Two solid blocks on the deck of a swivel stage end its travel, one at each side; make them alike. That is 300 a year.

Each sits on a radial line from the swivel axis, with M4 threads in the 7 mm deck at R98.5, 6 mm either side of the line. The table's arm swings past at 7 to 9 mm above the deck. It is 20 mm wide and reaches R109. It must come to rest when its centreline is 15° from the block's line, and either end of a block may be the one that is struck.

Flags on the table sweep out to R86 at the block's height, and another starts at R110, so stay between these. Nothing on the block may stand more than 22 mm above the deck.

Peak drive torque pushes the arm with about 650 N. A coasting table can hit harder. Shed no metal dust.

A corner contact would dent either part, so both ends are slanted 15° and lie flat along the arm's edge as it arrives. That makes the block 28 mm long at its inner side and 36 at the outer. It is 15 mm wide, from R91 to R106, clear of both flags' paths.

The contact is 15.5 mm long and as high as the 2 mm arm, so 650 N gives 21 MPa. Acetal bears that, and it gives slightly under a blow without shedding metal. It is still a solid stop, not a buffer, and a coasting strike needs a test.

At 11 mm high the block rises 2 mm above the arm. Counterbores 5 mm deep sink the M4 heads and leave 6 mm of acetal under them. The symmetrical outline serves both ends of travel. It is milled from above, then faced to height.

CAD program (build123d, mm):

```python
"""Stop block. The origin lies on the deck, on the block's line at R98.5 from the swivel axis; x points outward and z up."""

import math
from build123d import *

CLEAR = {2.5: 2.9, 3: 3.4, 4: 4.5, 5: 5.5}  # ISO 273 medium
CBORE_D, CBORE_DEPTH = 8, 4.4  # for ISO 4762 M4
DOWN = (Align.CENTER, Align.CENTER, Align.MAX)
ARM_W = 20
STOP_R, STOP_W, STOP_H, STOP_SLANT, STOP_CBORE = 98.5, 15, 11, 15, 5
STOP_HOLES = [(0, -6), (0, 6)]


def outline(points, plane=Plane.XY):
    """A face through corners (x, y) or (x, y, radius)."""
    area = sum(a[0] * b[1] - a[1] * b[0] for a, b in zip(points, [*points[1:], points[0]]))
    with BuildSketch() as s:
        Polygon(*(p[:2] for p in (points if area > 0 else points[::-1])), align=None)
        for x, y, *radius in points:
            if radius:
                fillet(s.vertices().sort_by_distance((x, y, 0))[0], radius[0])
    return plane * s.sketch


def face_at(z, points, way=1):
    """Places on a level face that looks up (1) or down (-1)."""
    return Locations(*(Location((x, y, z), (0 if way > 0 else 180, 0, 0)) for x, y in points))


def bored(d, depth):
    Cylinder(d / 2, depth, align=DOWN, mode=Mode.SUBTRACT)


def counterbored(through, depth=CBORE_DEPTH):
    bored(CLEAR[4], through)
    bored(CBORE_D, depth)


def stop_half_length(u):
    """Both ends lie along the arm's edge as it strikes."""
    slant = math.radians(STOP_SLANT)
    return (STOP_R + u) * math.tan(slant) - ARM_W / 2 / math.cos(slant)


STOP_OUTLINE = [(u * STOP_W / 2, v * stop_half_length(u * STOP_W / 2)) for u, v in ((-1, -1), (1, -1), (1, 1), (-1, 1))]

with BuildPart() as p:
    extrude(outline(STOP_OUTLINE), STOP_H)
    with face_at(STOP_H, STOP_HOLES):
        counterbored(STOP_H, STOP_CBORE)

result = p.part
```
